To lift cards and coins off a table, our robot fingertip needs a firm edge on its back. Take x from the last joint toward the tip, y outward through the back of the finger, z across; mm.

The piece stands on a rigid blade 7 wide whose top is at y 3.4, with M2 threads 3 deep at x 57.5 and 63. Round the blade is soft rubber, up to 23 wide. Its front reaches x 71.9 at about y 4, and its back lies near y 8. The rubber must be held down by this piece, and can be moulded to fit under it.

A lifted object may push outward with 15 N, anywhere up to the front edge. The piece comes off whenever the rubber is changed. Make thirty a year.

The edge has to reach the table while the rubber stays soft. It ends at x 71.5, so the rubber leads by only 0.4 mm and gives way as the finger presses down.

The plate is an arch, 18 mm wide, 14 mm in outside radius and 1.6 mm thick. With 15 N at the edge, 5.7 mm past the foot, even a flat strip no wider than the foot would see 15 × 5.7 / (5.6 × 1.6² / 6) = 36 MPa. Printed PA12 bears about 48, and the arch is wider and stiffer than that strip.

A foot 5.6 mm wide reaches through the rubber to the blade, so the screws clamp hard on hard and the rubber is trapped but not crushed. The two M2 × 5 screws sit on a seat 2 mm above the blade and fill its 3 mm threads.

The edges of the underside are rounded by 0.5 mm, to spare the rubber they lie on; the outer edges are left unrounded. It is powder printed crown up, as one piece with its foot.

CAD program (build123d, mm):

```python
"""Nail."""

from build123d import *

SLEEVE_T = 18.5
BLADE_Y = (-0.6, 3.4)
NAIL_FROM, NAIL_TO, NAIL_W, NAIL_R, NAIL_T, NAIL_TOP, NAIL_SCREWS = 49, 71.5, 18, 14, 1.6, 8.4, (57.5, 63)
NAIL_BOSS_W = 5.6
NAIL_SEAT = 5.4
CLEARANCE = {2: 2.4, 2.5: 2.9, 3: 3.4, 4: 4.5}
CUT, KEEP = Mode.SUBTRACT, Mode.INTERSECT
UP = (Align.CENTER, Align.CENTER, Align.MIN)


def barrel(d, start, end, mode=Mode.ADD):
    """A cylinder along the local z, at each of the current locations."""
    with Locations((0, 0, min(start, end))):
        Cylinder(d / 2, abs(end - start), align=UP, mode=mode)


def facing(origin, z_dir, x_dir=None):
    return Plane(origin, x_dir=x_dir, z_dir=z_dir).location


def nail_plan(grow=0.0, past=0.0):
    with BuildSketch(Plane.XZ.offset(-SLEEVE_T)) as plan:
        with Locations((NAIL_FROM - grow, 0)):
            Rectangle(NAIL_TO - NAIL_FROM + grow + past, NAIL_W + 2 * grow, align=(Align.MIN, Align.CENTER))
        fillet(plan.vertices().group_by(Axis.X)[0], 7 + grow)
        fillet(plan.vertices().group_by(Axis.X)[-1], 4.5)
    return plan.sketch


def nail_boss_plan():
    with BuildSketch(Plane.XZ.offset(-BLADE_Y[1])) as plan:
        with Locations((sum(NAIL_SCREWS) / 2, 0)):
            SlotCenterToCenter(NAIL_SCREWS[1] - NAIL_SCREWS[0], NAIL_BOSS_W)
    return plan.sketch


NAIL_AXIS = facing((0, NAIL_TOP - NAIL_R, 0), (1, 0, 0))

with BuildPart() as nail:
    extrude(nail_plan(), SLEEVE_T)
    with Locations(NAIL_AXIS):
        barrel(2 * NAIL_R, 0, NAIL_TO + 1, KEEP)
        barrel(2 * (NAIL_R - NAIL_T), 0, NAIL_TO + 1, CUT)
    fillet(nail.faces().filter_by(GeomType.CYLINDER).sort_by(SortBy.AREA)[-1].edges(), 0.5)
    extrude(nail_boss_plan(), BLADE_Y[1] - NAIL_TOP + NAIL_T / 2)
    with Locations(*[facing((x, NAIL_SEAT, 0), (0, 1, 0)) for x in NAIL_SCREWS]):
        barrel(CLEARANCE[2], -NAIL_SEAT, 0, CUT)
        barrel(4, 0, NAIL_TOP, CUT)

result = nail.part
```
